- Tray under the battery of a racing drone. The craft, 1.15 kg, lands and stands on it, and it shields the battery's sides.
- Datum: the ground under the strap's centre line, nose toward −y, left toward +x.
- Batteries: 35 to 37 wide, 35 to 42 high, 112 long. Above them comes a 5 mm rubber pad, then the craft's belly, flat but for eight bolt heads, 9.5 across and 2.75 high, at x ±13.6, y ±32.8 and at x ±32.8, y ±13.6.
- One strap, 20 × 1.5, goes round belly, battery and tray. Its buckle, 25 wide, sits on the left and must be reachable.
- The strap must not rub on the ground.
- The battery slides out lengthwise; the tray stays on the craft.
- Hard landings, gravel, wet grass. No soft plastics can be printed.
- 400 a year.

The strap already holds everything, so the tray needs no catches: a floor, two walls and open ends. It is printed in PA12, which spares a mould for a ribbed shape.

The walls stand 40.4 apart, enough for a 37 battery with the strap on both sides. They end 39 above the floor. The lowest battery plus pad is 40, so the belly never rests on the walls. Its bolt heads then hang lower than the wall tops, but pass beside them, 1.9 inside the walls and 1.3 outside the top ribs.

The floor is 5 thick. Where the strap crosses, it is grooved 2.5 deep from below, so the 1.5 strap stays 1 mm off the ground. Slots beside the groove lead the strap up inside the walls. On the left a window 27 wide frees the buckle, bridged by the two top ribs.

Seven ribs run along each wall, which is 2.3 thick. They stand out up to 6.5, so they meet gravel and gates before the wall does. The tray is 58 long.

The model, in FreeCAD:

```python
"""Pack guard. A ribbed tray under the pack. The strap runs under its floor, so one buckle draws guard, pack and pad tight."""

import FreeCAD as App
import Part
from FreeCAD import Vector

SLOT_L = 24
PACK_W = 35
GUARD_L, GUARD_Y, GUARD_H, GUARD_WALL = 58, 9, 44, 2.3
GUARD_GAP, GUARD_FLOOR, STRAP_GROOVE, BUCKLE_W = 40.4, 5, 2.5, 25  # takes 5S and 6S packs to 37 wide and from 35 high
RIBS, RIB_T, RIB_PITCH, RIB_REACH = 7, 2, 5.5, 29
RIB_SEAM, RIB_BREAK = (17, 1), (11, 18)  # y and width of the seam across the ribs, and of the break in the lowest one


def edges_along_y(shape):
    return [e for e in shape.Edges if abs(e.tangentAt(e.FirstParameter).y) > 0.99]


width, lowest = GUARD_GAP + 2 * GUARD_WALL, GUARD_H - RIB_T / 2 - (RIBS - 1) * RIB_PITCH
y_start = GUARD_Y - GUARD_L / 2
guard = Part.makeBox(width, GUARD_L, GUARD_H, Vector(-width / 2, y_start, 0))
guard = guard.makeFillet(5, [e for e in edges_along_y(guard) if e.CenterOfMass.z < GUARD_H / 2])

ribs = []
for i in range(RIBS):
    z, r = lowest + i * RIB_PITCH, RIB_T / 2
    reach = RIB_REACH - (i - RIBS // 2) ** 2 / 4
    x = reach - r
    a, b = Vector(-x, y_start, z - r), Vector(x, y_start, z - r)
    c, d = Vector(x, y_start, z + r), Vector(-x, y_start, z + r)
    outline = Part.Wire([
        Part.LineSegment(a, b).toShape(),
        Part.Arc(b, Vector(reach, y_start, z), c).toShape(),
        Part.LineSegment(c, d).toShape(),
        Part.Arc(d, Vector(-reach, y_start, z), a).toShape(),
    ])
    ribs.append(Part.Face(outline).extrude(Vector(0, GUARD_L, 0)))
guard = guard.multiFuse(ribs).removeSplitter()

pocket = Part.makeBox(GUARD_GAP, GUARD_L, 2 * GUARD_H, Vector(-GUARD_GAP / 2, y_start, GUARD_FLOOR))
pocket = pocket.makeFillet(2, edges_along_y(pocket))
guard = guard.cut(pocket)

gap_l = 2 * RIB_REACH - width - 3
for (y, gap), top in ((RIB_SEAM, GUARD_H - RIB_T), (RIB_BREAK, lowest + RIB_T)):
    for x in (-RIB_REACH, RIB_REACH):
        guard = guard.cut(Part.makeBox(gap_l, gap, top, Vector(x - gap_l / 2, y - gap / 2, 0)))

# the strap's way inside the right wall and under the floor
floor = Part.makeBox(PACK_W, SLOT_L, GUARD_FLOOR, Vector(-PACK_W / 2, -SLOT_L / 2, STRAP_GROOVE))
floor = floor.makeFillet(2, edges_along_y(floor))
strap = Part.makeBox(GUARD_GAP, SLOT_L, GUARD_H, Vector(-GUARD_GAP / 2, -SLOT_L / 2, 0)).cut(floor)
guard = guard.cut(strap)

# a window at the buckle, bridged by the two top ribs
window = Part.makeBox(
    RIB_REACH, BUCKLE_W + 2, GUARD_H - RIB_PITCH - RIB_T - 1, Vector(PACK_W / 2, -(BUCKLE_W + 2) / 2, 0)
)
guard = guard.cut(window)

result = guard.removeSplitter()
Part.show(result)
```
